This is the turning body of a hub-motor wheel on an indoor delivery cart, 300 a year: it holds the tyre outside and the motor's magnet ring inside, and is closed by a bearing cap outboard and a bearing cover inboard. From the tyre's middle plane, the solid tyre is 46 mm wide, made to stretch on a 134 mm rim, with an inner rib 16 mm wide and 2 mm high at its middle; the magnet ring, 118 mm outside, lies from 16 mm inboard to 9 mm outboard; the cap has a 60 mm spigot, a seat 19 mm outboard and four M4 screws on an 80 mm circle; and the cover has a 118 mm spigot, a seat 23 mm inboard and six M4 screws on a 126 mm circle. The standing windings reach 11 mm outboard at 96 mm diameter, the wheel carries up to 1,200 N, and torque peaks at 18 N m.

Both bearings and the magnets' air gap depend on this part running true, so it is turned from aluminium bar with all its bores in one chucking.

The rim is 134 mm outside and 118 mm inside, an 8 mm wall. A groove 16 mm wide and 2 mm deep takes the tyre's rib and holds it sideways, and knurling on each side of it grips the rubber against torque.

The bore steps down to 112 mm at 9 mm outboard, and that step locates the magnet ring. The end wall runs from 13 to 19 mm outboard: it clears the windings by 2 mm and gives the cap's M4 threads 6 mm.

The cover's six threads sit in the middle of the rim wall. They are 10 mm deep in holes of 13 mm, which end 2 mm short of the tyre's groove.

The model, in build123d:

```python
"""Wheel hub."""

import math
from build123d import *

WHEEL_D = 170
TYRE_W = 46
HUB_D = 134
RING_D = 120
DISH_D = 114
DISH_Z = 19
TYRE_RIB_W = 16
TYRE_RIB_H = 2
HUB_BORE, HUB_STEP_D, HUB_STEP_Z, HUB_WALL_Z, CAP_SPIGOT = 118, 112, 9, 13, 60
COVER_PCD, COVER_SCREWS, COVER_THREAD, CAP_PCD, CAP_SCREWS = 126, 6, 10, 80, 4
LEAD_IN = 0.5
WHEEL_SOCKET_THREAD = 25
SOCKET_THREAD = 16
LOW = (Align.CENTER, Align.CENTER, Align.MIN)
PITCH = {3: 0.5, 4: 0.7, 5: 0.8, 6: 1, 8: 1.25, SOCKET_THREAD: 1.5, WHEEL_SOCKET_THREAD: 1.5}


def polar(d, count, start=0):
    return [(d / 2 * math.cos(a), d / 2 * math.sin(a)) for a in (math.radians(start + 360 * k / count) for k in range(count))]


def turned(profile):
    """A round piece from its half section, as (radius, z)."""
    with BuildPart() as piece:
        with BuildSketch(Plane.XZ):
            Polygon(*profile, align=None)
        revolve(axis=Axis.Z)
    return piece.part


def ring(outside, bore, length):
    with BuildPart() as piece:
        Cylinder(outside / 2, length, align=LOW)
        Hole(bore / 2)
    return piece.part


HUB_OUTSIDE = [(HUB_D / 2 - LEAD_IN, -TYRE_W / 2), (HUB_D / 2, LEAD_IN - TYRE_W / 2), (HUB_D / 2, TYRE_W / 2 - LEAD_IN), (HUB_D / 2 - LEAD_IN, TYRE_W / 2)]
HUB_DISH = [(RING_D / 2, TYRE_W / 2), (DISH_D / 2, DISH_Z), (CAP_SPIGOT / 2 + LEAD_IN, DISH_Z), (CAP_SPIGOT / 2, DISH_Z - LEAD_IN)]
HUB_INSIDE = [(HUB_BORE / 2 + LEAD_IN, -TYRE_W / 2), (HUB_BORE / 2, LEAD_IN - TYRE_W / 2), (HUB_BORE / 2, HUB_STEP_Z), (HUB_STEP_D / 2, HUB_STEP_Z), (HUB_STEP_D / 2, HUB_WALL_Z), (CAP_SPIGOT / 2, HUB_WALL_Z)]

with BuildPart() as hub:
    add(turned(HUB_OUTSIDE + HUB_DISH + HUB_INSIDE[::-1]))
    with Locations((0, 0, -TYRE_RIB_W / 2)):  # groove for the tyre's rib; the rim on each side is knurled
        add(ring(WHEEL_D, HUB_D - 2 * TYRE_RIB_H, TYRE_RIB_W), mode=Mode.SUBTRACT)
    with Locations(*polar(CAP_PCD, CAP_SCREWS, 45)):
        Hole(4 / 2)
    with Locations(*[(x, y, -TYRE_W / 2) for x, y in polar(COVER_PCD, COVER_SCREWS)]):
        Cylinder(4 / 2, COVER_THREAD, align=LOW, mode=Mode.SUBTRACT)
        Cylinder((4 - PITCH[4]) / 2, COVER_THREAD + 3, align=LOW, mode=Mode.SUBTRACT)

result = hub.part
```
